- Holds three circuit boards down in their carrier while an iron solders from above; 200 a year.
- Datum: middle of the carrier's top, x toward the latch. Carrier 158 x 178 mm, boards level with its top, centred at x 5, y -54, 0 and 54.
- Keep open on each board, from its centre: x -39 to -27, y -9 to 17; x -36 to -26, y -20 to -16; x -9 to 39, y -10 to 18; x 7 to 39, y -20 to -10. Parts there stand 17 mm high.
- Elsewhere the boards may be pressed lightly, by 8 mm foam pads 2 mm thick.
- Hinges beneath: M3 at x -65, y ±21 and ±43.
- Latch keeper beneath: M3 at x 74, y ±14. The hook is 4 mm wide and reaches 4 mm in from the edge at y 0.
- Two 6 mm pins end level with the underside at x ±70, y -82.
- Four M4 feet on top, at x ±53, y ±85.
- Heat, flux, splashes.

What matters is how much of each board stays open and where it can still be held. Four windows a board, of which the right-hand two run together, clear the fields with room at their 3.5 mm corners. They leave a 14 mm web between left and right, and 12 mm between boards.

Two pads a board sit on those webs. Their recesses are 1.4 mm deep, so a 2 mm pad stands out 0.6 mm and the board squeezes it flat.

I use 4 mm aluminium plate: thick enough for M3 and M4 threads without inserts, and thin enough for the iron to lean into a window. A notch 12 mm wide and 7 mm deep lets the hook reach the keeper. Holes of 7 mm give the pins room; the rear pair matches them.

The plate is milled in one set-up with its underside up, since the pad recesses are there and all else goes through. Solder does not wet the black anodised surface.

The model, in CadQuery:

```python
"""Fixture lid left."""

import cadquery as cq


def grid(xs, ys):
    return [(x, y) for x in xs for y in ys]


def pair(half, middle=0):
    return middle - half, middle + half


CARRIER_SIZE, LID_SIZE = (158, 178, 8), (158, 186, 4)
WORK_AT = [(5, y) for y in (-54, 0, 54)]
NEST_PIN_D = 6
NEST_HOLES = grid(pair(70), pair(82))
LID_FEET = grid(pair(53), pair(85))
LATCH_NOTCH = (7, 12)
KEEPER_SCREWS = grid([74], pair(14))
HINGE_Y = pair(32)
HINGE_SCREWS = grid([14], pair(11))
PAD_SIZE, PAD_SEAT, LID_PADS = (8, 2), 1.4, [(-18, 14), (-3, -18)]
LID_WINDOWS = [(-33, 4, 16, 30), (-31, -18, 14, 8), (15, 4, 52, 32), (23, -11, 36, 22)]

HINGE_LID_SCREWS = [(x - CARRIER_SIZE[0] / 2, y + middle) for middle in HINGE_Y for x, y in HINGE_SCREWS]
PAD_SPOTS = [(x + a, y + b) for x, y in WORK_AT for a, b in LID_PADS]

w, l, t = LID_SIZE


def rounded_plates(spots, wide, long, radius):
    return (
        cq.Workplane("XY")
        .pushPoints(spots)
        .rect(wide, long)
        .extrude(t)
        .edges("|Z")
        .fillet(radius)
    )


lid = rounded_plates([(0, 0)], w, l, 8)
for x, y, wide, long in LID_WINDOWS:
    lid = lid.cut(rounded_plates([(a + x, b + y) for a, b in WORK_AT], wide, long, 3.5))
lid = lid.cut(rounded_plates([(w / 2, 0)], 2 * LATCH_NOTCH[0], LATCH_NOTCH[1], 3.5))

for spots, d in (
    (LID_FEET, 4),
    (HINGE_LID_SCREWS + KEEPER_SCREWS, 3),
    (NEST_HOLES, NEST_PIN_D + 1),
):
    lid = lid.faces(">Z").workplane(origin=(0, 0, t)).pushPoints(spots).hole(d)

# Pad seats open toward the underside
pad_seats = cq.Workplane("XY").pushPoints(PAD_SPOTS).circle((PAD_SIZE[0] + 0.2) / 2).extrude(PAD_SEAT)

result = lid.cut(pad_seats)
```
